A rubber bushing in a skateboard's steering stands on this part and would spread sideways if nothing held its foot. With the bushing's foot as datum: the bushing is 24.7 mm across there, with a 3 mm rounded edge, and a 9.53 mm pin runs up its middle. Underneath is a flat aluminium boss, 23 mm across. There is room for 2 mm of thickness between boss and bushing.

Above, a metal ring rocks with the steering and comes down to about 6 mm over the datum near the bushing's edge. Landings press the bushing down with 0.8 kN. Road spray reaches it. Yearly need: 40,000.

This is a shallow steel dish, so I blank, draw and pierce it from 1.52 mm mild steel S235 and zinc plate it. One thickness throughout keeps the tooling simple.

The inside is based on 25.1 mm, 0.4 mm over the bushing's foot, and its corner has the same 3 mm radius as the rubber, so the foot beds into the curve. That radius is also about two thicknesses, which draws without cracking. The lip rises 1.8 mm above the bushing's foot, enough to hold the rounded edge and well short of the ring at full rock.

The hole is 9.8 mm, an easy fit on the 9.53 mm pin. The flat underneath is about 19 mm across and lies wholly on the 23 mm boss, so the load goes straight through the sheet.

The model, in CadQuery:

```python
"""Large cup washer."""

import math

import cadquery as cq

BARREL_END_D = 24.7
BUSHING_R = 3
CUP_T, CUP_HOLE_D, CUP_LIP, CUP_PLAY = 1.52, 9.8, 1.8, 0.4
bushing_d = BARREL_END_D

# Both arcs of the cup wall share one centre, at (arc_x, BUSHING_R)
arc_x = (bushing_d + CUP_PLAY) / 2 - BUSHING_R
outer_r = BUSHING_R + CUP_T
lip_drop = BUSHING_R - CUP_LIP
outer_lip_x = arc_x + math.sqrt(outer_r**2 - lip_drop**2)
inner_lip_x = arc_x + math.sqrt(BUSHING_R**2 - lip_drop**2)
c45 = math.sqrt(0.5)

result = (
    cq.Workplane("XZ")
    .moveTo(CUP_HOLE_D / 2, -CUP_T)
    .lineTo(arc_x, -CUP_T)
    .threePointArc(
        (arc_x + outer_r * c45, BUSHING_R - outer_r * c45),
        (outer_lip_x, CUP_LIP),
    )
    .lineTo(inner_lip_x, CUP_LIP)
    .threePointArc(
        (arc_x + BUSHING_R * c45, BUSHING_R - BUSHING_R * c45),
        (arc_x, 0),
    )
    .lineTo(CUP_HOLE_D / 2, 0)
    .close()
    .revolve(360, (0, 0, 0), (0, 1, 0))
)
```
